- Floor of a 137 g toy quadcopter's hull, and the base everything mounts on. 50,000 a year.
- Datum: craft centre at ground level, nose toward -y, mm.
- Hull: lower rim at z 34, 95 long, 66 wide in front, 40 at the waist, wall 1. A notch for each boom, 11 wide at the rim, is to be closed up to the boom's underside at z 40.
- Rotor booms: 5.6 sockets, 1.4 deep, at (±21.1, ±33.8), seated at z 48.8; a 1.7 screw passes up through each into the hull. Second screws, 1.4, at (±18.2, ±29.2).
- Skids: 1.7 screws at (±11, ±38), bearing out to x ±18.5; in a hard landing 12 N comes up through the rail under each bow, at x ±38.5, which makes about 44 N up at the bearing's edge and 32 N down at the screw.
- Boards at z 46.3: 1.4 screws at (±15.3, -16.5), (±15.3, 21), (±8.5, -30.5).
- Cell 45 x 25 x 9, from below. Door: 1.5 hinge pins at y -28.6, z 32.2; latch edge at y 34.8.
- Camera holder: screws at (±6.1, -39.6); flex 12.5 wide; the slot in its front wall for the 6.4 lens, centred at z 27, is open at the top and is to be closed from above.
- 3 mm lamps at (±28.3, -30.5), (±5, 42.3); switch 8.6 x 4.4 at (-16.5, 8).

Nearly everything here stands upright on one floor, so I mould it in ABS with a straight pull. Only the two hinge lugs have sideways holes, and each gets a slide.

The floor is 0.9 mm with a lip that locates inside the hull's rim. A floor that thin would bend under the skids, so ribs up to z 41, and to z 47 beside the boom posts, join the skid bosses to those posts and run on to the bay's walls. A shorter rib crosses where each bow presses.

Each boom post is 5.4 mm across to enter its socket. It is bored from below, leaving 1.2 mm under the boom, so a 6 mm screw can reach the hull.

The cell bay is 26.4 mm wide, with stops behind the cell and room after them for its plug. Windows in the bay and slots in the floor let out heat. The flex comes up through a 13.5 x 3.2 mm slot, wide enough for its stiff end.

The part in build123d (millimetres):

```python
"""Belly."""

import math
from build123d import *

WALL = 0.9  # ABS walls
DRAFT = 1
BORE_DRAFT = 0.6
PLAY = 0.15  # a side, between moulded pieces
BIG_PILOT = 1.3
BIG_CLEAR = 1.9
BIG_BOSS = 3.6
BIG_POCKET = 3.6
SMALL_PILOT = 1.1
SMALL_CLEAR = 1.6
SMALL_BOSS = 3.2
RING_D = 107
RING_R = RING_D / 2
TIE_W = 0.4
ROTOR_X, ROTOR_Y = (RING_D + TIE_W) / 2, 86
BOOM_ROWS = [(12, 2.8, 2.8), (38, 3.1, 3.1), (54, 4.3, 5.8), (63, 4.3, 5.8), (71, 3.2, 2.9)]
ROOT_TOP = 50
ROOT_BOTTOM = 40
ROOT_WEB = 1.2
ROOT_SCREW_AT, GUARD_SCREW_AT, ROOT_SOCKET_H = 61.5, 67, 1.4
HULL_BOTTOM = 34
HULL_WALL = 1
HULL_OUTLINE = [(0, -46.5, 3), (11, -42.5, 20), (22, -40, 30), (33, -35.5, 3), (33, -25.5, 3), (20, -22, 2), (20, 21, 12), (30.5, 37.5, 3), (21, 42.5, 30), (11, 46, 30), (0, 49, 10)]
SKID_SCREW_AT = (11, 38)
PAD_START = 18.5
SPIGOT_D = 3.8
SPIGOT_H = 0.6
SKID_SCREWS = [(a * SKID_SCREW_AT[0], b * SKID_SCREW_AT[1]) for a in (1, -1) for b in (1, -1)]
FLOOR_TOP, LIP_H, RIB_TOP, NOSE_RIB_TOP, CROSS_RIB_Y = HULL_BOTTOM + WALL, 1.2, 41, ROOT_BOTTOM - 0.5, 37.4
CELL_L = 45
CELL_PLAY = 1.2
BAY_W, BAY_FRONT, BAY_BACK, BAY_TOP, CELL_STOP = 26.4, -26.6, 29, 44, (2.2, 1.1)
BAY_STOP_Y = BAY_FRONT + CELL_L + CELL_PLAY
BAY_WINDOWS = [(-25, -18.6, 38.5), (-4, 17.6, 36.4), (23, BAY_BACK + 2, RIB_TOP + 0.2)]  # from, to and sill
FLOOR_VENTS = [(23.5, -27.2, 6, 0), (-23.5, -27.2, 6, 0), (0, -30.4, 12, 0), (16.1, 2, 26, 90), (-16.1, -6, 12, 90)]  # x, y, length and turn
FLOOR_VENT_W = 2.2
GATE_FLAT_Y = 46.9
POST_D, POST_SEAT = 5.4, 1.2
HINGE_Y, HINGE_Z, KNUCKLE_D, KNUCKLE_X, KNUCKLE_L, LUG_W = -28.6, 32.2, 3.4, 9, 4, 2.2
DOWEL_D = 1.5
LATCH_W = 11
LATCH_Y = 34.8
LAMPS = [(28.3, -30.5), (-28.3, -30.5), (5, 42.3), (-5, 42.3)]
LAMP_D, LAMP_SEAT_Z = 3, 36.8
SWITCH_X = -16.5
SWITCH_Y = 8
SWITCH_L = 8.6
SWITCH_W = 4.4
SWITCH_LEVER = (2, 1.5, 4)
SWITCH_TRAVEL = 2
CAMERA_FACE = -41.5
CAMERA_Z = 27
LENS_D = 6.4
HOLDER_SCREWS = [(6.1, -39.6), (-6.1, -39.6)]
FLEX_END_W = 12.5
FLEX_SLOT_Y, FLEX_SLOT = -35.1, (FLEX_END_W + 1, 3.2)
BOARD_Z = 46.3
BOARD_HOLES = [(x, y) for x in (15.3, -15.3) for y in (-16.5, 21)]
VIDEO_HOLES = [(8.5, -30.5), (-8.5, -30.5)]


def slope(angle):
    return math.tan(math.radians(angle))


def post(d, root, tip, draft=DRAFT):
    """A round boss or core pin on the z axis, d across at its tip and widening to its root."""
    high = abs(tip - root)
    plane = Plane((0, 0, root), x_dir=(1, 0, 0), z_dir=(0, 0, tip - root))
    return Solid.make_cone(d / 2 + high * slope(draft), d / 2, high, plane) if draft else Solid.make_cylinder(d / 2, high, plane)


def prism(sketch, root, tip, draft=DRAFT):
    """The sketch, lying at height root, drawn up or down to tip while it narrows by the draft."""
    way = Vector(0, 0, abs(tip - root))
    solid = Solid.extrude_taper(sketch.face(), way, draft) if draft else Solid.extrude(sketch.face(), way)
    return Pos(0, 0, root) * (solid if tip > root else solid.mirror(Plane.XY))


def outline(*corners):
    """A sketch through corners (x, y) or (x, y, radius)."""
    with BuildSketch() as sketch:
        Polygon(*[c[:2] for c in corners], align=None)
        for x, y, radius in (c for c in corners if len(c) > 2):
            fillet(sketch.vertices().sort_by_distance((x, y))[0], radius)
    face = sketch.face()
    return Sketch([face if face.normal_at().Z > 0 else -face])


def oblong(x0, x1, y0, y1, radius=None):
    return outline(*[(x, y, radius) if radius else (x, y) for x, y in ((x0, y0), (x1, y0), (x1, y1), (x0, y1))])


def slab(x0, x1, y0, y1, z0, z1):
    return Solid.make_box(x1 - x0, y1 - y0, z1 - z0, Plane((x0, y0, z0)))


def across_x(sketch, x0, x1, draft=0):
    """A sketch in y and z, extruded from x0 to x1."""
    return Plane.YZ * prism(sketch, x0, x1, draft)


PODS = {name: Location((sx * ROTOR_X, sy * ROTOR_Y, 0), math.degrees(math.atan2(sy * ROTOR_Y, sx * ROTOR_X)))
        for name, sx, sy in (("front left", 1, -1), ("front right", -1, -1), ("rear right", -1, 1), ("rear left", 1, 1))}
ROOT_SCREWS, GUARD_SCREWS = ([tuple((pod * Pos(-r, 0)).position)[:2] for pod in PODS.values()] for r in (ROOT_SCREW_AT, GUARD_SCREW_AT))
GUARDS = [Rot(0, 0, 180), Location()]  # the front pair and the rear pair


def at_left_pod(shape):
    """A shape in the pod's frame, at the rear left pod and mirrored to the rear right."""
    left = PODS["rear left"] * shape
    return [left, left.mirror(Plane.YZ)]


def at_all_pods(shape):
    return [guard * placed for guard in GUARDS for placed in at_left_pod(shape)]


POST_TOP = ROOT_TOP - ROOT_WEB


def hull_outline(inset=0):
    right = [(-x, y, r) for x, y, r in HULL_OUTLINE[-2:0:-1]]
    with BuildSketch() as sketch:
        add(outline(*HULL_OUTLINE, *right))
        if inset:
            offset(amount=-inset)
    return sketch.sketch


def root_notch(play):
    """Where a boom's root passes the hull's wall; it widens downward."""
    _, side, middle = BOOM_ROWS[2]
    foot = play + (ROOT_TOP - HULL_BOTTOM) * slope(DRAFT)
    return across_x(outline((-side - foot, HULL_BOTTOM), (middle + foot, HULL_BOTTOM), (middle + play, ROOT_TOP), (-side - play, ROOT_TOP)), -RING_R - 5.5, 1.5 - RING_R)


LUG_X = KNUCKLE_X + KNUCKLE_L / 2 + PLAY


def floor_outline(inset):
    """Inside the hull's rim; a flat at the tail leaves room for the stub of the gate."""
    return hull_outline(HULL_WALL + PLAY + inset) & oblong(-RING_R, RING_R, -RING_R, GATE_FLAT_Y - inset)


def bay_outline(more):
    return oblong(-BAY_W / 2 - more, BAY_W / 2 + more, BAY_FRONT - more, BAY_BACK + more, 0.5 + more)


def bay_windows():
    return [prism(oblong(-BAY_W / 2 - 2, BAY_W / 2 + 2, front, back), BAY_TOP + WALL, sill, 3) for front, back, sill in BAY_WINDOWS]


def hinge_pin(d, x0, x1):
    return Plane.YZ * Pos(HINGE_Y, HINGE_Z) * post(d, x0, x1, 0)


def latch_window():
    return prism(oblong(-LATCH_W / 2 - 0.6, LATCH_W / 2 + 0.6, BAY_BACK - 1, LATCH_Y), HULL_BOTTOM, BOARD_Z)


def floor_rib(a, b, top=RIB_TOP):
    """A rib that stands on the floor from a to b."""
    run, half = Vector(*b) - Vector(*a), WALL / 2 + 0.02 + (top - HULL_BOTTOM) * slope(BORE_DRAFT)
    return Location((*a, 0), math.degrees(math.atan2(run.Y, run.X))) * prism(oblong(0, run.length, -half, half), HULL_BOTTOM, top, BORE_DRAFT)


def floor_ribs():
    """At each end a frame: across between the skids' bosses, on to the hull screws' posts and the guard's bosses, and into the bay's walls."""
    ribs = [floor_rib((-SKID_SCREW_AT[0], y), (SKID_SCREW_AT[0], y)) for y in (CROSS_RIB_Y, -CROSS_RIB_Y)]
    ribs += [floor_rib((x, BAY_FRONT), (x, CAMERA_FACE - 0.5), NOSE_RIB_TOP) for x, _ in VIDEO_HOLES]  # beside the camera's holder
    for (x, y), boss in zip(ROOT_SCREWS, GUARD_SCREWS):
        skid = (math.copysign(SKID_SCREW_AT[0], x), math.copysign(SKID_SCREW_AT[1], y))
        bay = (math.copysign(BAY_W / 2, x), BAY_FRONT + 1 if y < 0 else BAY_BACK - 3)
        heel = [(math.copysign(PAD_START, x), skid[1] + math.copysign(1, y) * step) for step in (-2.7, 2)]  # where the bow pushes
        ribs += [floor_rib(skid, (x, y)), floor_rib((x, y), boss, POST_TOP - ROOT_SOCKET_H - 0.4), floor_rib(boss, bay), floor_rib(*heel, ROOT_BOTTOM - 1.5)]
    return ribs


def nose_wall():
    """Round the nose the lip is as high as the ribs beside the camera's holder, which the open door levers against it."""
    between_ribs = prism(oblong(VIDEO_HOLES[1][0], VIDEO_HOLES[0][0], -RING_R, -CROSS_RIB_Y), HULL_BOTTOM, NOSE_RIB_TOP)
    room = prism(floor_outline(WALL + 0.1), NOSE_RIB_TOP, FLOOR_TOP)
    return (prism(floor_outline(0), HULL_BOTTOM, NOSE_RIB_TOP) & between_ribs).cut(room.fillet(WALL / 2, room.edges().group_by(Axis.Z)[0]))


with BuildPart() as belly:
    # floor with a lip inside the hull's rim, and its ribs
    add(prism(floor_outline(0), HULL_BOTTOM, FLOOR_TOP + LIP_H))
    add(prism(floor_outline(WALL + 0.05), FLOOR_TOP + LIP_H, FLOOR_TOP), mode=Mode.SUBTRACT)
    add(floor_ribs())
    add(nose_wall())
    # risers that close the hull's notches under the booms' roots
    band = prism(hull_outline(), HULL_BOTTOM, ROOT_BOTTOM).cut(prism(hull_outline(1.2), ROOT_BOTTOM, HULL_BOTTOM))
    add([band & notch for notch in at_all_pods(root_notch(0))])
    # under each root a post that pilots it, bored from below for the hull screw, and a boss for the guard's own screw
    with Locations(*ROOT_SCREWS):
        add(post(POST_D, HULL_BOTTOM, POST_TOP - 0.3, BORE_DRAFT))
        add(post(POST_D - 0.6, POST_TOP - 0.3, POST_TOP, 45))
        add(post(BIG_POCKET, HULL_BOTTOM, POST_TOP - POST_SEAT, BORE_DRAFT), mode=Mode.SUBTRACT)
        add(post(BIG_CLEAR, POST_TOP, POST_TOP - POST_SEAT, 0), mode=Mode.SUBTRACT)
    with Locations(*GUARD_SCREWS):
        add(post(SMALL_BOSS - 0.2, HULL_BOTTOM, POST_TOP, BORE_DRAFT))
        add(post(SMALL_PILOT - 0.12, POST_TOP, POST_TOP - 8, BORE_DRAFT), mode=Mode.SUBTRACT)
    # cell bay, open to the board at its rear, and the bosses of both boards
    add(prism(bay_outline(WALL), HULL_BOTTOM, BAY_TOP + WALL))
    with Locations(*BOARD_HOLES, *VIDEO_HOLES):
        add(post(SMALL_BOSS - 0.2, HULL_BOTTOM, BOARD_Z, BORE_DRAFT))
        add(post(SMALL_PILOT - 0.08, BOARD_Z, BOARD_Z - 6, BORE_DRAFT), mode=Mode.SUBTRACT)
    add(prism(bay_outline(0), HULL_BOTTOM, BAY_TOP), mode=Mode.SUBTRACT)
    add(slab(0.3 - BAY_W / 2, BAY_W / 2 - 0.3, BAY_STOP_Y + CELL_STOP[1], BAY_BACK - 0.3, BAY_TOP - 1, BAY_TOP + WALL), mode=Mode.SUBTRACT)
    # windows in the bay and slots in the floor let the heat of cell and boards out
    add(bay_windows(), mode=Mode.SUBTRACT)
    with BuildSketch(Plane.XY.offset(HULL_BOTTOM)):
        for x, y, length, turn in FLOOR_VENTS:
            with Locations((x, y)):
                SlotOverall(length, FLOOR_VENT_W, rotation=turn)
        with Locations((0, FLEX_SLOT_Y)):  # the camera's flex comes up here, and air behind the holder
            SlotOverall(*FLEX_SLOT)
    extrude(amount=WALL, mode=Mode.SUBTRACT)
    for way in (1, -1):  # stops behind the cell
        add(prism(oblong(*sorted((way * (BAY_W / 2 - CELL_STOP[0]), way * (BAY_W / 2 + 0.4))), BAY_STOP_Y, BAY_STOP_Y + CELL_STOP[1]), BAY_TOP + 0.2, HULL_BOTTOM + 1, BORE_DRAFT))
    # window for the door's latch, which catches on its rear edge
    add(latch_window(), mode=Mode.SUBTRACT)
    # hinge lugs
    for way in (1, -1):
        span = sorted((way * LUG_X, way * (LUG_X + LUG_W)))
        add(across_x(outline((HINGE_Y - KNUCKLE_D / 2 - 0.1, HULL_BOTTOM), (HINGE_Y - KNUCKLE_D / 2, HINGE_Z - KNUCKLE_D / 2, 1.6),
                             (HINGE_Y + KNUCKLE_D / 2, HINGE_Z - KNUCKLE_D / 2, 1.6), (HINGE_Y + KNUCKLE_D / 2 + 0.1, HULL_BOTTOM)), *span))
        add(hinge_pin(DOWEL_D + 0.2, *span), mode=Mode.SUBTRACT)
    # bosses of the skids, and seats of the lamps
    with Locations(*SKID_SCREWS):
        add(post(SPIGOT_D + 1.4, HULL_BOTTOM, FLOOR_TOP + SPIGOT_H))
        add(post(BIG_BOSS, HULL_BOTTOM, RIB_TOP, BORE_DRAFT))
        add(post(SPIGOT_D - 0.1, HULL_BOTTOM, HULL_BOTTOM + SPIGOT_H, 10), mode=Mode.SUBTRACT)
        add(post(BIG_PILOT - 0.06, RIB_TOP, HULL_BOTTOM, BORE_DRAFT), mode=Mode.SUBTRACT)
    with Locations(*LAMPS):
        add(post(LAMP_D + 0.1 + 2 * WALL, HULL_BOTTOM, LAMP_SEAT_Z))
        add(post(LAMP_D + 0.2, HULL_BOTTOM, LAMP_SEAT_Z, 0), mode=Mode.SUBTRACT)
    # the switch lies between the bay and the hull's wall, between two ribs, with a slot for its lever
    with Locations((SWITCH_X, SWITCH_Y)):
        add(prism(oblong(0.2 - SWITCH_W / 2, SWITCH_W / 2 + 0.6, -SWITCH_L / 2 - 1.1, SWITCH_L / 2 + 1.1), HULL_BOTTOM, BAY_WINDOWS[1][2]))
        add(slab(-SWITCH_W, SWITCH_W / 2 + 0.1, -SWITCH_L / 2 - 0.1, SWITCH_L / 2 + 0.1, FLOOR_TOP, BAY_TOP), mode=Mode.SUBTRACT)
        slot_x, slot_y = (SWITCH_LEVER[1] + 0.8) / 2, (SWITCH_LEVER[0] + SWITCH_TRAVEL + 1) / 2
        add(slab(-slot_x, slot_x, -slot_y, slot_y, HULL_BOTTOM, FLOOR_TOP), mode=Mode.SUBTRACT)
    # a tongue pilots the camera's holder and closes its slot over the lens; the holder's screws go in from above
    add(prism(oblong(-LENS_D / 2, LENS_D / 2, CAMERA_FACE - 2, CAMERA_FACE - 0.85), HULL_BOTTOM, CAMERA_Z + LENS_D / 2))
    with Locations(*HOLDER_SCREWS):
        add(post(SMALL_CLEAR, FLOOR_TOP, HULL_BOTTOM, 0), mode=Mode.SUBTRACT)

result = belly.part
```
